This is the fixed core of a flat outer-rotor motor on a drone. Heights are from its mounting face, which is held by four M4 screws on a 30 mm circle. The stator has a 36 mm bore and sits from 8.5 to 18.5 mm; its windings leave a 49 mm circle free below it. Two 6900 bearings (10 x 22 x 6 mm) stand at 2 to 8 mm and 14.5 to 20.5 mm, and a wave washer 1.2 mm high presses the upper one's outer ring upward. The propeller pulls the shaft up with 57 N, through a clip under the lower bearing. Peak torque on the stator is 2.5 N m. The motor runs in damp air at up to 3,400 rpm, and 600 are built each year.

Bearings and stator must share one axis, or the small air gap suffers. That makes this a turned part, in 6061-T6.

Between the bearing seats a ring of 19 mm bore is left standing, from 8 to 13.3 mm. The shaft's upward pull pushes the lower bearing against its underside, so the thrust never relies on a press fit. Its top carries the wave washer. The lower seat is 21.99 mm for a light press, and the upper 22.01 mm so that the washer can move that bearing.

The stator is bonded on a 35.96 mm seat and rests on a step at 8.5 mm. Peak torque shears the glue by only 0.12 MPa. The foot is 42 mm wide. Its M4 threads are 6 mm deep in blind holes that end below the stator, with 2 mm of wall left to the bearing seat.

The part in CadQuery (millimetres):

```python
"""Motor base. Its mounting face lies at z = 12, so each z here is 12 mm more than the height from that face."""

import cadquery as cq

LEAD_IN = 0.5
PITCH = {3: 0.5, 4: 0.7, 5: 0.8}
BASE_Z, BASE_TOP = 12, 32
BASE_D, BASE_STEP_D, BASE_FLANGE_TOP = 42, 39, 17.5
BASE_PCD, BASE_THREAD_L = 30, 6
BEARING_D = 22
BEARING_W = 6
BEARING_Z = (14, 26.5)
BEARING_SHOULDER_D = 19
STATOR_BORE = 36
STATOR_Z = 20.5
BEARING_FIT = 0.01
WAVE_H = 1.2


def half_section(profile):
    """The section of a round piece from its profile, (diameter, place along the axis)."""
    return cq.Workplane("XZ").polyline([(d / 2, z) for d, z in profile]).close()


def tapped_holes(d, depth):
    """Blind threads up from the mounting face, with their core holes three pitches deeper."""
    places = cq.Workplane("XY", origin=(0, 0, BASE_Z)).polarArray(BASE_PCD / 2, 45, 360, 4)
    threads = places.circle(d / 2).extrude(depth)
    cores = places.circle((d - PITCH[d]) / 2).extrude(depth + 3 * PITCH[d], combine=False)
    return threads.union(cores)


SHOULDER_Z = (BEARING_Z[0] + BEARING_W, BEARING_Z[1] - WAVE_H)
SEAT_D = (BEARING_D - BEARING_FIT, BEARING_D + BEARING_FIT)
BASE_OUTSIDE = [(BASE_D - 1, BASE_Z), (BASE_D, BASE_Z + 0.5), (BASE_D, BASE_FLANGE_TOP), (BASE_STEP_D, BASE_FLANGE_TOP), (BASE_STEP_D, STATOR_Z),
                (STATOR_BORE - 0.04, STATOR_Z), (STATOR_BORE - 0.04, BASE_TOP - LEAD_IN), (STATOR_BORE - 1.04, BASE_TOP)]
BASE_INSIDE = [(SEAT_D[0] + 1, BASE_Z), (SEAT_D[0], BASE_Z + LEAD_IN), (SEAT_D[0], SHOULDER_Z[0]), (BEARING_SHOULDER_D, SHOULDER_Z[0]),
               (BEARING_SHOULDER_D, SHOULDER_Z[1]), (SEAT_D[1], SHOULDER_Z[1]), (SEAT_D[1], BASE_TOP - LEAD_IN), (SEAT_D[1] + 1, BASE_TOP)]

base = (
    half_section(BASE_OUTSIDE + BASE_INSIDE[::-1])
    .revolve(360, (0, 0, 0), (0, 1, 0))
    .cut(tapped_holes(4, BASE_THREAD_L))
)

result = base
```
